The guide spreads light from six LEDs to seven openings in a drone's right side cover, and is bonded inside it.

x runs aft, y right from centre, z up. The cover's inner face is at y = 17.8 up to z = 33, then leans in to 15.4 at z = 41.5. Ahead of x = -46 it closes to 15.8 at x = -69. Its wall is 1.5 mm, but 2.5 mm at openings 1 to 3 and 2.1 mm at 6 and 7.

Openings, as x/z corners, each 0.1 mm larger all round:
1. -53.2/19, -48.6/19, -45.6/23, -50.2/23
2. and 3. the same, each shifted 4.8/5.3
4. -24.7/32, -13.3/33.4, -13.3/34.2, -22.8/34.2
5. -31.8/27.9, 12/34.4, 10.3/35.8, 7/35, -31.8/29
6. 23.3/37, 33.7/37, 35.6/38.5, 24.8/38.5
7. 37.6/37, 55/37, 55.6/38.1, 39/38.1

The LED strip, 5 mm wide at z = 35, faces out at y = 14.6, with LEDs every 12 mm from x = -38 to 22. No load. 2,000 yearly.

Some openings lie well away from the strip, so a separate lens in each would leave them dark. One plate behind all seven carries the light a few millimetres and also closes the holes against dust. As drawn, though, openings 1 and 7 and the aft end of opening 6 stay all but dark, and opening 2 and the front end of opening 5 are dim: openings 1 and 7 begin 14 and 16 mm from the nearest LED, opening 6 ends 14 mm from it, openings 2 and 5 begin 7 and 8 mm away, and the milky plate loses its light to the cover's black ABS on the way. Before it is made, six more LEDs must face out at y = 14.6: one behind the middle of opening 1, one behind the middle of opening 2, one just ahead of opening 5, at x = -36 and z = 28.5, one behind opening 6, at x = 31, and two behind opening 7, at x = 42 and 51. The plate needs further pads beside these LEDs to carry them; the model still has only the strip's three pads. Twelve LEDs in each side cover, taken at 60 mA each, could draw 1.4 A, but the drone's 5 V supply has 1.2 A for the lights, the radio receiver and the rest. The light controller must therefore hold both sides together to 0.7 A, which is what six a side draw.

I mould it in milky polycarbonate, which scatters the LEDs' bright spots and survives knocks. The plate is 1.2 mm thick and follows the cover's inner face, so it bonds over a wide area. Its outline keeps close to the openings, but over openings 3 to 5 it runs up to z = 38.2 to back the strip's pads. It leaves the rest of the wall bare.

Seven raised lands fill the openings. They are at least 0.1 mm smaller all round than the nominal corners, which leaves 0.2 to 0.28 mm a side for glue and tolerance. Their height follows the wall: 2.5 mm at the first three, 1.5 mm at the next two and 2 mm at the last two, so they end level with the outside or 0.1 mm below it. The sides of the lands and of the strip's pads lean 1 degree, since parallel ones would drag in the mould. Over its 2.5 mm this narrows the tallest land by only 0.04 mm a side.

Three pads, 2 mm wide, reach in to y = 14.6 at x = -32, -8 and 16. They carry the strip midway between LEDs and keep it off the plate.

The part in CadQuery (millimetres):

```python
"""Right light guide."""

import cadquery as cq

COVER_WALL, GUIDE_T, LIGHT_PLAY = 1.5, 1.2, 0.1
COVER_SECTION = [(19.3, 5), (19.3, 33), (16.9, 41.5)]
COVER_PLAN = [(-80, 17.3), (-69, 17.3), (-46, 19.3), (58, 19.3), (76, 16.5), (110, 16.5)]
LAMP, LAMP_AT, LAMP_STEP = [(0, 0), (4.6, 0), (7.6, 4), (3, 4)], (-53.2, 19), (4.8, 5.3)
LIGHTS = [*([(LAMP_AT[0] + k * LAMP_STEP[0] + x, LAMP_AT[1] + k * LAMP_STEP[1] + z) for x, z in LAMP] for k in range(3)),
          [(-24.7, 32), (-13.3, 33.4), (-13.3, 34.2), (-22.8, 34.2)], [(-31.8, 27.9), (12, 34.4), (10.3, 35.8), (7, 35), (-31.8, 29)],
          [(23.3, 37), (33.7, 37), (35.6, 38.5), (24.8, 38.5)], [(37.6, 37), (55, 37), (55.6, 38.1), (39, 38.1)]]
GUIDE_OUTLINE = [(-55.3, 17.8), (-48, 17.8), (-40.3, 27.1), (-27, 27.1), (-21, 27.8), (-19, 29.3), (-6, 29.4), (4, 30.5), (17, 32.4), (28, 32.6), (32, 35.6), (56.8, 35.6), (56.8, 39.1), (19, 39.1), (18, 38.2), (-41, 38.2)]
STRIP_Z = 35
STRIP_W = 5
STRIP_Y = 14.6
STRIP_PADS = (-32, -8, 16)
SLOPE = 0.0175  # the sides of the lands and pads lean 1 degree, to leave the mould
LAND_Y = (16, 21)  # from within the plate to beyond the tallest land


def left(y):
    """The upright plane y to the left of the centre plane; it faces outward."""
    return cq.Workplane("XZ", origin=(0, -y, 0))


def crown(inset=0, reach=1):
    """All that lies inboard of the left cover's main surface less inset, running on by reach past its ends."""
    plan = [(COVER_PLAN[0][0] - reach, COVER_PLAN[0][1]), *COVER_PLAN[1:-1], (COVER_PLAN[-1][0] + reach, COVER_PLAN[-1][1])]
    section = [(COVER_SECTION[0][0], COVER_SECTION[0][1] - reach), *COVER_SECTION[1:], (COVER_SECTION[-1][0], COVER_SECTION[-1][1] + reach)]
    (x0, _), (x1, _), (_, z0), (_, z1) = plan[0], plan[-1], section[0], section[-1]
    across = (
        cq.Workplane("YZ", origin=(x0, 0, 0))
        .polyline([(reach, z0), *((inset - y, z) for y, z in section), (reach, z1)])
        .close()
        .extrude(x1 - x0)
    )
    return (
        cq.Workplane("XY", origin=(0, 0, z0))
        .polyline([(x0, reach), *((x, inset - y) for x, y in plan), (x1, reach)])
        .close()
        .extrude(z1 - z0)
        .intersect(across)
    )


def land(light):
    """The body that fills a light's opening; it narrows outward by the draft."""
    wires = [
        left(y).polyline(light).close().offset2D(-LIGHT_PLAY - (y - LAND_Y[0]) * SLOPE, "intersection").val()
        for y in LAND_Y
    ]
    return cq.Workplane(obj=cq.Solid.makeLoft(wires))


def make_left_light_guide():
    inside = crown(COVER_WALL)
    part = left(1).polyline(GUIDE_OUTLINE).close().extrude(30).intersect(inside)
    for k, light in enumerate(LIGHTS):
        part = part.union(land(light).intersect(crown(-1 if k < 3 else 0 if k < 5 else -0.5)))
    part = part.cut(crown(COVER_WALL + GUIDE_T))
    rise = 2.5  # from the strip outward, into the plate
    for x in STRIP_PADS:
        pad = (
            left(STRIP_Y)
            .center(x, STRIP_Z)
            .rect(2, STRIP_W - 1.4)
            .workplane(offset=rise)
            .rect(2 + 2 * rise * SLOPE, STRIP_W - 1.4 + 2 * rise * SLOPE)
            .loft()
        )
        part = part.union(pad.intersect(inside))
    return part


result = make_left_light_guide().mirror("XZ")
```
